When a 4.2 t table top is lowered by crane onto its bearing, two pins must find their holes first and turn it to its bolt pattern. That makes 40 pins a year.

Each pin is pressed up into a reamed hole, 19.97 mm in diameter and 30 deep, in the table's underside. Below the table come a 5 mm gap and then the bearing ring, 84 thick. The ring has one round hole of 20.1 and one radial slot of the same width, both with a 1 mm lead-in. The pin must not come out below the ring.

The crew can hold the table within 6 mm of its place. Allow for a side push of 2 kN at the pin's tip. The place is greasy and dry.

The pin is 105 long: 30 pressed in and 75 standing out, so it ends 14 short of the ring's far side. Its diameter is 20, for a light press in the 19.97 hole and 0.1 of play in the bearing.

The last 30 taper from 20 to 8. With the hole's lead-in, the tip still enters when the table is 7 off, and the slope of about 11° slides it across without jamming. Behind the taper 45 stay cylindrical. After the 5 mm gap, 40 of them guide in the ring, enough to line up the bolt holes.

A push of 2 kN at the tip bends it with 150 N m where it leaves the table. On 20 mm that is 191 MPa, well within 42CrMo4, which also resists scoring. It is turned from bar, with a 1 mm chamfer to start the press, and blackened against rust.

The model, in build123d:

```python
"""Guide pin. Its nose lies on z = 0."""

from build123d import *

UP = (Align.CENTER, Align.CENTER, Align.MIN)
LEAD_IN = 1
GUIDE_D = 20
GUIDE_L = 105
GUIDE_NOSE_D = 8
GUIDE_NOSE_L = 30

with BuildPart() as pin:
    Cone(GUIDE_NOSE_D / 2, GUIDE_D / 2, GUIDE_NOSE_L, align=UP)
    with Locations((0, 0, GUIDE_NOSE_L)):
        Cylinder(GUIDE_D / 2, GUIDE_L - GUIDE_NOSE_L, align=UP)
    chamfer(pin.edges().group_by(Axis.Z)[-1], LEAD_IN)

result = pin.part
```
